Forty legs a year are needed for a drone that lands on rubble. Each bolts under a motor mount whose flat underside is 95 mm above the floor. Take the motor's axis at that underside as the datum, with x pointing away from the craft. Two 4.5 mm metal sleeves stick out 6 mm downward at (5.7, 5.7) and (6.7, -6.7), and carry M3 screws with 7 mm washers that must clamp the leg firmly. The arm fills the space inboard of x = 1, and a lamp bar may run past 11 mm to either side of the axis. A wider stance than the motors' is welcome. A 5 g landing puts 21 N on the foot, upward or sideways.

Sideways load is the hard case, since the leg is only 12 mm thick that way. It is printed in PA12 powder, lying on its side, so the layers run along its length.

The section is 18.5 × 12 mm with three flutes in each broad face. Flutes 5.1 mm deep save mass where the moment is small, and run shallow, at 1.2 mm, over the top 18 mm. There 21 × 95 mm gives about 6 MPa; with deep flutes to the top it would be about 12. Just below the change it is about 10 MPa.

The leg starts 20 mm outside the motor's axis, and a 16° splay puts its foot at 47 mm.

The flange is 6.3 mm thick, 0.3 more than the sleeves stick out, so the washers squeeze it before they seat. It is 22 mm wide to stay clear of the lamp bar, and tapers into the leg. A 3.6 mm rib braces it between the two washers.

CAD program (build123d, mm):

```python
"""Leg. The origin is on the motor's axis, 4 mm above the mount's flat underside; x points away from the craft, and z up."""

import math
from build123d import *

PAD_Z = 99
ARM_W = 22
PAD_T = 4
PAD_SLEEVE_D = 4.5
PAD_SLEEVE_PLAY = 0.1
PAD_SLEEVE_L, PAD_SQUEEZE = 10, 0.3  # the nylon stands proud of the sleeves, and is clamped as the washers are drawn down on them
LEG_W, LEG_T, LEG_TOP_X, LEG_SPLAY = 18.5, 12, 20, 16
FLUTE_W, FLUTE_DEPTH, FLUTE_PITCH = 3.8, 5.1, 5.3
FLANGE_T, FLANGE_X = PAD_SLEEVE_L + PAD_SQUEEZE - PAD_T, (1.3, 12, 23)
LEG_HEAD, LEG_HEAD_FLUTE, LEG_RIB_X, LEG_RIB_T = 18, 1.2, 2, 3.6  # the flutes run shallow where a landing bends the leg most
MOTOR_CROSS, MOTOR_TURN = (16, 19), 45  # four M3 on the standard 16 x 19 cross


def turned(points, angle):
    return [tuple(Vector(*point).rotate(Axis.Z, angle))[:2] for point in points]


BASE_HOLES = [(MOTOR_CROSS[0] / 2, 0), (0, -MOTOR_CROSS[1] / 2), (-MOTOR_CROSS[0] / 2, 0), (0, MOTOR_CROSS[1] / 2)]
PAD_HOLES = turned(BASE_HOLES, MOTOR_TURN)
LEG_HOLES = PAD_HOLES[:2]
LEG_WAY = Vector(math.tan(math.radians(LEG_SPLAY)), 0, -1)

with BuildPart() as leg:
    for height, depth in ((PAD_Z - PAD_T, FLUTE_DEPTH), (LEG_HEAD, LEG_HEAD_FLUTE)):
        with BuildSketch(Plane.XY.offset(-PAD_T)):
            with Locations((LEG_TOP_X, 0)):
                RectangleRounded(LEG_W, LEG_T, 1)
                with GridLocations(FLUTE_PITCH, LEG_T, 3, 2):
                    RectangleRounded(FLUTE_W, 2 * depth, 1, mode=Mode.SUBTRACT)
        extrude(amount=height * LEG_WAY.length, dir=LEG_WAY.normalized())
    with BuildSketch(Plane.XY.offset(-PAD_T)) as flange:  # under the motor pad, tapering into the leg
        half = [(FLANGE_X[0], ARM_W / 2), (FLANGE_X[1], ARM_W / 2), (FLANGE_X[2], LEG_T / 2 - LEG_HEAD_FLUTE)]
        Polygon(*[(x, -y) for x, y in half], *reversed(half), align=None)
        fillet(flange.vertices().group_by(Axis.X)[1], 8)
        with Locations(*LEG_HOLES):
            Circle((PAD_SLEEVE_D + PAD_SLEEVE_PLAY) / 2, mode=Mode.SUBTRACT)
    extrude(amount=-FLANGE_T)
    with BuildSketch(Plane.XZ):  # rib between the screws
        under = -PAD_T - FLANGE_T
        Polygon((LEG_RIB_X, under), (FLANGE_X[2], under - LEG_HEAD / 2), (FLANGE_X[2], under), align=None)
    extrude(amount=LEG_RIB_T / 2, both=True)

result = leg.part
```
